The back of a diving camera housing needs a mount for its viewing window and the lens tube behind it; we make ten a year.

Datum: the flat on the housing's rear where the mount's shoulder lands. The housing is PVC, with a 45 mm bore whose wall is about 20 mm long and whose mouth is widened by 0.8 mm all round. Inside the bore there is room to 26 mm depth.

The window is glass, 50 x 5 mm, and its seat lies 18 mm outside the datum. It is sealed by a silicone O-ring, 40 x 2 mm. A ring with an internal M52 x 1.5 thread clamps it; that ring's rear edge comes to 9.5 mm from the datum. The lens tube is 37.8 mm across, with a 39.9 mm flange, 3.7 mm thick, whose rear face must sit 4 mm behind the window's seat. It is fitted from outside.

Water presses with 0.6 MPa. The mount stays cool.

Since the housing is PVC and nothing here gets hot, the mount is PVC too. Solvent cement then welds the two, they swell alike, and no seal or pin is needed between them.

It is turned in one piece. The spigot is 44.9 mm across and 25 long, and fills the whole 20 mm of wall. A neck of 56 mm diameter, 9 mm long, lands on the datum, so the water's push goes into the shoulder and not into the cement.

The front carries the M52 thread with a relief groove behind it. The 38 mm bore opens to 40 mm for the tube's flange. The O-ring lies in a recess 45.6 mm across and 1.6 deep, which squeezes it by a fifth before the glass meets the rim. The recess is open inward; there the tube's flange, which ends 0.3 mm short of the glass, backs the ring against the water. At depth the glass pushes with π/4 · 45.6² · 0.6 = 980 N on a rim of about 284 mm², or 3.5 MPa. The spigot's wall is 3.45 mm.

The part in FreeCAD (millimetres):

```python
"""Eyepiece nose."""

import math

import FreeCAD as App
import Part
from FreeCAD import Vector

CEMENT = 0.1  # play across a solvent-cemented seat
EDGE = 0.5  # lead-in chamfer
NECK_D = 56
NOSE_SEAT = 45
NECK_L = 9
NOSE_L = 18
NOSE_THREAD = 52
NOSE_SPIGOT_L = 25
NOSE_BORE = 38
LINER_SEAT = 40
LINER_SEAT_L = 4
WINDOW_RING_D = 45.6
WINDOW_RING_L = 1.6
NOSE_OUTSIDE = [(NOSE_THREAD - 2, -NOSE_L), (NOSE_THREAD, 1 - NOSE_L),
                (NOSE_THREAD, -NECK_L - 2.5), (NOSE_THREAD - 2.4, -NECK_L - 2.5), (NOSE_THREAD - 2.4, -NECK_L),
                (NECK_D, -NECK_L, 1), (NECK_D, 0),
                (NOSE_SEAT - CEMENT, 0), (NOSE_SEAT - CEMENT, NOSE_SPIGOT_L - EDGE), (NOSE_SEAT - 1, NOSE_SPIGOT_L)]
NOSE_INSIDE = [(WINDOW_RING_D, -NOSE_L), (WINDOW_RING_D, WINDOW_RING_L - NOSE_L), (LINER_SEAT, WINDOW_RING_L - NOSE_L), (LINER_SEAT, LINER_SEAT_L - NOSE_L),
               (NOSE_BORE, LINER_SEAT_L - NOSE_L), (NOSE_BORE, NOSE_SPIGOT_L)]


def outline(points):
    """A face in the XZ plane through points (x, z) or (x, z, radius of a square corner)."""
    corners = [Vector(p[0], 0, p[1]) for p in points]
    edges = []
    last = corners[0]
    for i in range(1, len(points)):
        corner = corners[i]
        if len(points[i]) == 2:
            edges.append(Part.LineSegment(last, corner).toShape())
            last = corner
            continue
        r = points[i][2]
        back = (corners[i - 1] - corner).normalize()
        ahead = (corners[(i + 1) % len(corners)] - corner).normalize()
        start, end = corner + back * r, corner + ahead * r
        middle = corner + (back + ahead) * (r * (1 - math.sqrt(0.5)))
        edges.append(Part.LineSegment(last, start).toShape())
        edges.append(Part.Arc(start, middle, end).toShape())
        last = end
    edges.append(Part.LineSegment(last, corners[0]).toShape())
    return Part.Face(Part.Wire(edges))


def half_section(outside, inside):
    """The face that a turned piece is revolved from."""
    return outline([(d / 2, *rest) for d, *rest in outside + inside[::-1]])


nose = half_section(NOSE_OUTSIDE, NOSE_INSIDE).revolve(Vector(0, 0, 0), Vector(0, 0, 1), 360)

result = nose
Part.show(result)
```
